A small toy robot drives on four wheels hidden in its soles. Design the tyre that gives them grip on smooth indoor floors.

The axle runs 12 mm above the floor. The wheel's seat is 19 mm in diameter, narrowing to 18.9 mm at the open side. Measured from the wheel's inner face, the seat runs from 0.9 to 5.6 mm; before it stands a flange 21 mm across. The wall of the sole's opening is 6.2 mm from that same face.

One wheel carries up to 8 N when the robot leans onto it, and the motor can spin it on the spot. The tyre must not creep or walk off, and it should go on by hand at the assembly bench. We fit 400,000 a year.

Grip and a quick push-on fit both call for something elastic, so the tyre is a plain ring of thermoplastic elastomer. It moulds quickly on ordinary presses.

The axle height sets the outside at 24 mm. The bore is 18.6 mm, tapering to 18.5 mm, which is 0.4 mm smaller than the seat all along. That stretch of about 2% holds the tyre without glue; whether it creeps when the motor stalls has to be tested.

The ring is 4.7 mm wide and fills the seat from the flange to the open edge, so the flange stops it on one side. It stays 0.6 mm clear of the sole's wall. Both outer edges are rounded to 0.8 mm, so they do not catch when the foot turns on the spot. The mould parts at the middle of the tread.

The model, in FreeCAD:

```python
"""Tyre."""

import FreeCAD as App
import Part
from FreeCAD import Vector

TYRE_D = 24
WHEEL_D = 19
WHEEL_W = 5.6

base = Vector(0, 0, 0.9)
width = WHEEL_W - 0.9

tyre = Part.makeCylinder(TYRE_D / 2, width, base)
rims = [e for e in tyre.Edges if isinstance(e.Curve, Part.Circle)]
tyre = tyre.makeFillet(0.8, rims)
tyre = tyre.cut(Part.makeCone(WHEEL_D / 2 - 0.2, WHEEL_D / 2 - 0.25, width, base))

result = tyre
Part.show(result)
```
